Design the claw that clamps one end of a rail to a CT table and stops the foot sliding on that rail. Datum: x = 0 at the rail's middle, positive toward the table's edge; z = 0 at the table's top. The rail is 28 mm wide with its top at z = 13, and has two M5 threads at x = ±5.5, 10 mm from its end. Table and plate end at x = 26.5, or up to 30 on wide tables. Table tops are 28 to 44 mm thick. A bought knurled screw, M8 with 30 mm of thread, presses up on the table from below at x = 0 with about 1 kN. The claw may cover at most 25 mm of the rail's end. Clinic use, wiped daily. 80 a year.

A C-shaped claw takes the clamping force round the table's edge in one piece. I mill it from 6061 plate 20 mm thick, with the whole profile cut in one setting, and anodise it.

The mouth runs from z = -45 to the rail's top at 13, and its back stands at x = 32.5, so that the rounded inner corner still clears the widest table at 44 mm thick. The lower jaw is 12 mm thick and threaded M8. The screw's tip reaches z = -57 + 30 = -27, so a 28 mm top is still gripped.

The upper jaw is 10 mm thick and the most heavily loaded part. Where its inner fillet begins, 27 mm from the screw, 1 kN gives 27,000 / (20 x 10² / 6) = 81 MPa, well under the alloy's yield. Inner corners have a radius of 5.5 mm and outer ones 11 mm. Two 5.5 mm holes take the rail's screws, and the jaw's flat side is the foot's stop.

The model, in OpenSCAD:

```openscad
// Table claw.

$fn = 96;

BASE_T = 3;
BASE_RAIL_W = 28;
BASE_RAIL_T = 10;
BASE_TOP = BASE_T + BASE_RAIL_T;
// for table tops 28 to 44 thick
CLAW_W = 20;
CLAW_JAW = [10, 12];
CLAW_BACK = [256, 270];
CLAW_UNDER = -45;
CLAW_R = 5.5;
CLAW_SCREW_X = 5.5;
BRIDGE_W = 474;
BRIDGE_BAND = 24;
DECK_T = 3;
LEG_X = (BRIDGE_W - BRIDGE_BAND - DECK_T) / 2;
CLEAR_5 = 5.5;
eps = 0.01;

tip = -BASE_RAIL_W / 2;
inside = CLAW_BACK[0] - LEG_X;
outside = CLAW_BACK[1] - LEG_X;
top = BASE_TOP + CLAW_JAW[0];
under = CLAW_UNDER - CLAW_JAW[1];

module rounded_rectangle(size, r) {
    translate([r, r])
        offset(r = r)
            square([size[0] - 2 * r, size[1] - 2 * r]);
}

module outline() {
    r = 2 * CLAW_R;
    hull() {
        translate([tip, under])
            square([outside - tip - r, top - under]);
        for (z = [under + r, top - r])
            translate([outside - r, z])
                circle(r);
    }
}

module profile() {
    difference() {
        outline();
        translate([tip - 2 * CLAW_R, CLAW_UNDER])
            rounded_rectangle([inside - tip + 2 * CLAW_R, BASE_TOP - CLAW_UNDER], CLAW_R);
    }
}

// A hole through a jaw whose low face is at z.
module jaw_hole(x, z, d, depth) {
    translate([x, 0, z - eps])
        cylinder(d = d, h = depth + 2 * eps);
}

// It lies on a base rail, whose middle is x = 0, and reaches round the table's edge toward +x.
module table_claw() {
    difference() {
        rotate([90, 0, 0])
            linear_extrude(CLAW_W, center = true)
                profile();
        for (s = [-1, 1])
            jaw_hole(s * CLAW_SCREW_X, BASE_TOP, CLEAR_5, CLAW_JAW[0]);
        jaw_hole(0, under, 8, CLAW_JAW[1]);
    }
}

table_claw();
```
